Design the upright at the outer corner of the equipment cabinet. It stands on the cabinet's floor tray and ends 1,762 higher, where a channel of the overhead frame rests on it. The cabinet's end panel stops 100 short of the side wall's outer face; the post fills that gap, flush with the panel in front, and may go 60 deep. Panel, side wall and tray are all welded to it.

Its front must take M5 screws that can be undone from outside, with no reach behind. From the foot, and from the post's centre line, they are at 551, 843, 1,419 and 1,711, each 32 left and right, plus one on the centre line at 1,212. The place is hosed down. Quantity: 1,000 a year.

The gap is 100 wide and the post must offer flat faces on the front and on the wall's side, so a rectangular tube fits directly. I take 100 x 50 x 2 in 304, sawn to 1,762. The 50 depth stays within the 60 allowed, and the closed section is stiff enough to keep the thin panels straight. Its steel section is about 580 mm², so even 1 kN from the frame above is under 2 MPa.

The nine M5 screws are the only other demand. A 2 mm wall holds only two and a half turns of an M5 thread, and nobody can reach behind it with a nut. So the front wall gets nine 7 mm holes for blind rivet nuts, which sit flush and leave the face flat. The holes go through the front wall only. Both ends are square cuts.

CAD program (build123d, mm):

```python
"""Corner post."""

from build123d import *

RIVET_NUT_D = {5: 7, 6: 9}
TOP, FASCIA = 2185, 305
RING_Z = TOP - FASCIA
WALL_X = 540
TRAY_Z = 118
CORNER_POST_W, CORNER_POST_D, STRIP_ZS, STRIP_H = 100, 50, (815, 1683), 336
UP = (0, 0, 1)
DOWN = (0, 0, -1)
EAST = (1, 0, 0)
SOUTH = (0, -1, 0)
HOME = Location()
HANG = (Align.CENTER, Align.CENTER, Align.MAX)


def spots(normal, points, frame=HOME):
    """Places whose z looks along normal: a screw's head stands on that side."""
    return [frame * Plane(p, x_dir=EAST if normal in (UP, DOWN) else Vector(UP).cross(Vector(normal)), z_dir=normal).location for p in points]


def under(screws, depth):
    """Places so far down the screws' shanks."""
    return [at * Pos(0, 0, -depth) for at in screws]


def holes(places, d, depth=14, frame=HOME):
    """Holes that go down from places; frame is where the piece stands among them."""
    with Locations(*[frame.inverse() * at * Pos(0, 0, 0.01) for at in places]):
        Cylinder(d / 2, depth + 0.01, align=HANG, mode=Mode.SUBTRACT)


def box_tube(w, h, wall, length):
    """Hollow section along z, with the corners of EN 10219."""
    with BuildSketch() as ring:
        RectangleRounded(w, h, 2 * wall)
        RectangleRounded(w - 2 * wall, h - 2 * wall, wall, mode=Mode.SUBTRACT)
    extrude(ring.sketch, length)


CORNER_POST = Pos(WALL_X - CORNER_POST_W / 2, CORNER_POST_D / 2, TRAY_Z)
STRIPS = spots(SOUTH, [(CORNER_POST.position.X, 0, z) for z in STRIP_ZS])
STRIP_SCREWS = [at * Pos(u, v, 2) for at in STRIPS for u in (-32, 32) for v in (22 - STRIP_H / 2, STRIP_H / 2 - 22)] + spots(SOUTH, [(CORNER_POST.position.X, 0, 1330)])
STRIP_NUTS = under(STRIP_SCREWS[:-1], 2) + STRIP_SCREWS[-1:]

with BuildPart() as p:
    box_tube(CORNER_POST_W, CORNER_POST_D, 2, RING_Z - TRAY_Z)
    holes(STRIP_NUTS, RIVET_NUT_D[5], frame=CORNER_POST)

result = p.part
```
